- Job: give a rubber sealing band a surface to slide on, where two housings of a robot joint turn on each other. It keeps dust and splashes out of the gap.
- Datum: the front face of the housing that carries the ring.
- Seat in that housing: 135 mm floor, from 0.6 to 2.8 mm behind the face, with a solid shoulder at the back and a 135.6 mm bead in front.
- The band belongs to the other housing. It laps over the seat to 2.5 mm behind the face and needs a 137 mm running surface.
- Speed 180°/s, back and forth over 350°; no grease.
- The joint warms by up to 30 K.
- It must not spin or rattle in its seat, and must come off for service.
- 2,000 a year.

Dry sliding on rubber at 3.14 × 0.0685 = 0.22 m/s calls for low friction without grease, so I choose PTFE, turned and parted from tube.

The ring is closed, not split, because a split would let dust through. It is 2.2 mm wide and 1 mm thick, which fills the seat and brings the outside to 137 mm once fitted.

As made, its bore is 134.5 mm, 0.5 less than the floor. PTFE grows by about 0.12 mm per metre and kelvin, so 30 K adds 0.48 mm and the ring just stays tight. That margin is thin and should be tested warm.

To go on, it stretches over the bead by 1.1 mm, or 0.8%, which PTFE takes by hand. The same stretch gets it off again.

The model, in CadQuery:

```python
"""Shoulder glide ring, as made. z = 0 is its front edge, 0.6 mm behind the housing's front face; z runs to the rear."""

import cadquery as cq

BAND_T = 1.5
GLIDE_T = 1
GLIDE_W = 2.2
GLIDE_STRETCH = 0.004
SHOULDER_R = 70

outside = 2 * (SHOULDER_R - BAND_T)
under = round(GLIDE_STRETCH * outside, 1)

result = (
    cq.Workplane("XY")
    .circle((outside - under) / 2)
    .circle((outside - under) / 2 - GLIDE_T)
    .extrude(GLIDE_W)
)
```
